A forward-looking radar must stand above the nose of a spraying drone, and you are designing what holds it up.

The origin lies between the two foot screws, on the surface they clamp; y is forward, z up, in mm. The screws are M4, at x ±25. Firm support under the foot ends at y 22.

The radar is a 0.56 kg drum, 108 across. Its flat base is centred at y 112, z 142, and takes four M4 screws from below at x ±26, y 124 and 146.

A removable nose cover begins at y 30 and rises to z 38; it slides out forward. The radar's cable comes up at x 56 and enters the radar's base at x 46, y 104, so stay within x ±43.

Design for twice the radar's weight on landing, and for rotor vibration at about 28 Hz, once a turn, and 57 Hz, as each blade passes. It lives outdoors in rain and spray. Production is 30,000 a year.

The radar hangs 90 mm ahead of the foot's support, so the mast mainly resists nodding. All its features lie in the side view, so I extrude that view in 6063-T6 and saw it 84 mm wide, inside the cable's limit. It is then drilled and anodised.

In side view it is a closed loop with walls of about 2 mm. It rises straight to z 46, clear of the nose cover, then leans forward and widens to a 3 mm top plate. The two walls are tied only at their ends and flex at their bends, so the loop is no stiffer for its shape: I reckon about 5 N/mm against nodding at the radar's middle, roughly half of what one bent plate of the same weight would give.

The top plate runs 40 mm past the front wall, so the four radar screws can be driven from below in the open. At the back of the foot a 4 mm flange leaves the two M4 heads accessible.

On landing the screws pull 11 N × 90 / 22 = 45 N between them, which is little. Vibration matters more. The radar nods at about √(5000 N/m / 0.56 kg) / 2π = 15 Hz, below the rotors' 28 and 57 Hz in flight, but they pass through it at every start and stop. The first natural frequency must be tested against 28 and 57 Hz, and the mast through starts and stops. If it must be stiffened, webs between the walls have to lift it well past 57 Hz, not up to 28.

CAD program (build123d, mm):

```python
"""Radar mast."""

from collections import namedtuple
from build123d import *

FRAME_Z = 493                       # middle of the drone's frame, above the ground
PITCH = {3: 0.5, 4: 0.7, 5: 0.8, 6: 1, 8: 1.25, 10: 1, 20: 1.5, 24: 1.5, 26: 1.5, 42: 1.5}      # ISO metric, fine from M10 up
CLEAR = {3: 3.4, 4: 4.5, 5: 5.5, 6: 6.6}
TAP_RUN_OUT = 3.6
BEAM_H = 60
BEAM_TOP = FRAME_Z + BEAM_H / 2
NOSE_FLANGE = 3
MAST_SCREW_X = 25
MAST_SCREW_Y = 296
RADAR_Y = 408
RADAR_Z = 668
MAST_W = 84
MAST_TAB = 4
RADAR_SCREWS = [(x, y) for x in (-26, 26) for y in (12, 34)]
ORIGIN = [(0, 0)]
Z = Vector(0, 0, 1)
ON_FLOOR = (Align.CENTER, Align.CENTER, Align.MIN)
CUT = Mode.SUBTRACT
Drilling = namedtuple("Drilling", "at along d depth kind", defaults=["plain"])      # kind: plain, blind, tap or ream


def dots(d, z=0, at=ORIGIN, plane=Plane.XY):
    """Circles of diameter d, z above the plane."""
    with BuildSketch(plane.offset(z)) as sketch:
        with Locations(*at):
            Circle(d / 2)
    return sketch.sketch


def outline(points, r=0, plane=Plane.XY):
    """A polygon with corners of radius r; a point's third number is its own radius."""
    corners = [p[:2] for p in points]
    if sum(a[0] * b[1] - a[1] * b[0] for a, b in zip(corners, corners[1:] + corners[:1])) < 0:
        corners.reverse()
    with BuildSketch(plane) as sketch:
        Polygon(*corners, align=None)
        for x, y, *own in points:
            if radius := own[0] if own else r:
                fillet(sketch.vertices().sort_by_distance((x, y, 0))[0], radius)
    return sketch.sketch


def drill(holes):
    for hole in holes:
        extrude(dots(hole.d, plane=Plane(hole.at, z_dir=hole.along)), hole.depth, mode=CUT)
        if hole.kind == "blind":
            with Locations(Plane(hole.at, z_dir=hole.along).offset(hole.depth)):
                Cone(hole.d / 2, 0, 0.3 * hole.d, align=ON_FLOOR, mode=CUT)
        if hole.kind == "tap":
            extrude(dots(hole.d - PITCH[hole.d], plane=Plane(hole.at, z_dir=hole.along)), hole.depth + TAP_RUN_OUT * PITCH[hole.d], mode=CUT)


MAST_FOOT = BEAM_TOP + NOSE_FLANGE


def mast_profile():
    """Hollow strut that leans over the nose, as (y, z) from its foot screws."""
    y, z = RADAR_Y - MAST_SCREW_Y, RADAR_Z - MAST_FOOT
    with BuildSketch() as profile:
        add(outline([(-7, 0), (24, 0), (24, 46, 12), (y + 2, z - 3, 2), (y + 42, z - 3), (y + 42, z), (y - 46, z), (7, 56, 20), (7, MAST_TAB), (-7, MAST_TAB)], 1))
        add(outline([(9, 3), (22, 3), (22, 47, 14), (y - 1.5, z - 3), (y - 45.5, z - 3), (9, 55.5, 18)], 1), mode=CUT)
    return profile.sketch


MAST_HOLES = [*[Drilling((s * MAST_SCREW_X, 0, 0), Z, CLEAR[4], MAST_TAB) for s in (-1, 1)],
              *[Drilling((x, RADAR_Y - MAST_SCREW_Y + y, RADAR_Z - MAST_FOOT), -Z, CLEAR[4], 3) for x, y in RADAR_SCREWS]]

with BuildPart() as mast:
    extrude(Plane.YZ * mast_profile(), MAST_W / 2, both=True)
    drill(MAST_HOLES)

result = mast.part
```
